This is the pedestal of a bench-top robot arm: it carries the first joint's servo and takes in the supply cable. Heights are from its underside, angles from the rear.
- Below: a flat plate with four M8 threads, 12 mm deep, on a 106 mm circle at 45° and every 90° on, and two 6 mm pins standing 6 mm high at 90° and 270°. Other screw heads begin 66 mm from the axis.
- Above: the servo, 88 mm across, with a 70.02 mm recess. It has ten M4 threads, 9 mm deep, on a 79 mm circle, one at 90°, and a 3.02 mm pin hole at 0°.
- Electronics 66 mm across hang 31 mm below the servo's face, and their wires must bend beneath.
- Supply socket at the rear: M16 × 1.5, hexagon 18 mm; its shell earths the foot, and its plug is 22 mm across.
- Load: 204 N m tipping and 204 N m twisting.
- 100 a year, for indoor use.

I make the foot a hollow turning in 6061-T6, 120 mm across below and 88 mm at the servo. At 54 mm high it leaves 23 mm under the connectors for bending wires. The room inside is 88 mm wide up to 35 mm, then narrows to 67 mm, which still passes the electronics.

That step leaves 19 mm of metal under the servo. M4 × 25 screws go up through it from inside and reach 6 mm into the threads. At 204 N m each sees about 4 × 204 / (10 × 0.079) = 1.0 kN. A 69.97 mm pilot centres the servo and a pressed pin sets its angle.

The M8 screws stand in milled recesses 14 mm wide, open to the outside for a key, on lugs 14 mm thick. A 2 mm wall remains between recess and room. The socket's axis is 14 mm up, so the plug clears the plate by 3 mm, and its hexagon seats on a 22 mm spot face. Tumbling breaks the recesses' edges before anodising. The spot face is masked from the anodising, which would insulate the foot from the socket's shell.

CAD program (FreeCAD, mm):

```python
"""Base foot."""

import math
import FreeCAD as App
import Part
from FreeCAD import Vector

EDGE = 0.4  # lead-in chamfer
SEAT, PILOT = 0.02, 0.03  # a seat is H7 over, a pilot f7 under its size
PILOT_L = 1.5
PILOT_WALL = 1.5
DOWEL_D = 3
DOWEL_IN = 4
CLEAR = {2: 2.4, 2.5: 2.9, 3: 3.4, 4: 4.5, 5: 5.5, 6: 6.6, 8: 9}  # ISO 273


class Servo:
    """One size of servo."""

    def __init__(self, d, bore, circle, screws, screw):
        self.d = d
        self.bore = bore  # the face at both ends: pilot, screw circle, screws
        self.circle = circle
        self.screws = screws
        self.screw = screw


BIG = Servo(88, bore=70, circle=79, screws=10, screw=4)
FOOT_D, FOOT_H, FOOT_SKIRT, FOOT_NECK = 120, 54, 28, 46
FOOT_CIRCLE, FOOT_LUG, FOOT_RECESS, FOOT_DOWEL = 106, 14, 14, 6
FOOT_ROOM_D, FOOT_ROOM_H = 88, 35
INLET_Z = 14
INLET_X = 58
INLET_THREAD = 16
INLET_SPOT = 22

UP, DOWN, INWARD = Vector(0, 0, 1), Vector(0, 0, -1), Vector(-1, 0, 0)


def at_angles(circle, z, *angles):
    return [Vector(circle / 2 * math.cos(math.radians(a)), circle / 2 * math.sin(math.radians(a)), z) for a in angles]


def around(circle, z, count, start=0):
    return at_angles(circle, z, *(start + 360 * k / count for k in range(count)))


def holes(d, depth, spots, direction, ream=False):
    """A pattern of like holes, from their mouths into the metal. A reamed hole is blind, and its drill goes deeper."""
    tools = [Part.makeCylinder(d / 2, depth, spot, direction) for spot in spots]
    if ream:
        tools += [Part.makeCylinder((d - 0.2) / 2, depth + 0.8, spot, direction) for spot in spots]
    return tools


class Round(float):
    """A corner's radius, where a plain number is its chamfer."""


def half_section(outside, inside):
    """The face of a turned piece, from two rows of corners (diameter, z, chamfer or Round), both with z rising."""
    corners = [*outside, *reversed(inside)]
    points = [Vector(c[0] / 2, 0, c[1]) for c in corners]
    turns = []  # start, edges and end of each corner
    for k, (corner, point) in enumerate(zip(corners, points)):
        if len(corner) < 3:
            turns.append((point, [], point))
            continue
        size = corner[2]
        back = (points[k - 1] - point).normalize()
        ahead = (points[(k + 1) % len(points)] - point).normalize()
        if isinstance(size, Round):
            half = back.getAngle(ahead) / 2
            run = size / math.tan(half)
            start, end = point + back * run, point + ahead * run
            middle = point + (back + ahead).normalize() * (size / math.sin(half) - size)
            edge = Part.Arc(start, middle, end).toShape()
        else:
            start, end = point + back * size, point + ahead * size
            edge = Part.LineSegment(start, end).toShape()
        turns.append((start, [edge], end))
    edges = []
    for k, (start, turn, end) in enumerate(turns):
        edges += [Part.LineSegment(turns[k - 1][2], start).toShape(), *turn]
    return Part.Face(Part.Wire(edges))


def foot_section():
    pilot, bore, z1 = BIG.bore - PILOT, BIG.bore - 2 * PILOT_WALL, FOOT_H + PILOT_L
    return half_section(
        [(FOOT_D, 0, EDGE), (FOOT_D, FOOT_SKIRT, Round(12)), (BIG.d, FOOT_NECK, Round(8)), (BIG.d, FOOT_H, EDGE), (pilot, FOOT_H), (pilot, z1, EDGE)],
        [(FOOT_ROOM_D, 0, EDGE), (FOOT_ROOM_D, FOOT_ROOM_H), (bore, FOOT_ROOM_H, EDGE), (bore, z1, EDGE)])


def bolt_recess(angle):
    x0, x1, r = FOOT_CIRCLE / 2, FOOT_CIRCLE / 2 + 2 * FOOT_RECESS, FOOT_RECESS / 2
    a, b = Vector(x0, -r, FOOT_LUG), Vector(x1, -r, FOOT_LUG)
    c, d = Vector(x1, r, FOOT_LUG), Vector(x0, r, FOOT_LUG)
    slot = Part.Wire([
        Part.LineSegment(a, b).toShape(),
        Part.Arc(b, Vector(x1 + r, 0, FOOT_LUG), c).toShape(),
        Part.LineSegment(c, d).toShape(),
        Part.Arc(d, Vector(x0 - r, 0, FOOT_LUG), a).toShape()])
    return Part.Face(slot).extrude(Vector(0, 0, FOOT_H)).rotated(Vector(0, 0, 0), UP, angle)


def foot_holes():
    return [
        # servo screws
        *holes(CLEAR[BIG.screw], FOOT_H - FOOT_ROOM_H, around(BIG.circle, FOOT_H, BIG.screws, 90), DOWN),
        # servo dowel
        *holes(DOWEL_D - SEAT, DOWEL_IN, at_angles(BIG.circle, FOOT_H, 0), DOWN, ream=True),
        # foot screws
        *holes(CLEAR[8], FOOT_LUG, around(FOOT_CIRCLE, 0, 4, 45), UP),
        # dowels
        *holes(FOOT_DOWEL + SEAT, 7, around(FOOT_CIRCLE, 0, 2, 90), UP, ream=True),
        # socket face
        *holes(INLET_SPOT, FOOT_D / 2 - INLET_X, [Vector(FOOT_D / 2, 0, INLET_Z)], INWARD),
        # socket
        *holes(INLET_THREAD, INLET_X - FOOT_ROOM_D / 2 + 1, [Vector(INLET_X, 0, INLET_Z)], INWARD)]


foot = foot_section().revolve(Vector(0, 0, 0), UP, 360)
for angle in (45, 135, 225, 315):  # bolt recesses
    foot = foot.cut(bolt_recess(angle))
for hole in foot_holes():
    foot = foot.cut(hole)

result = foot.removeSplitter()
Part.show(result)
```
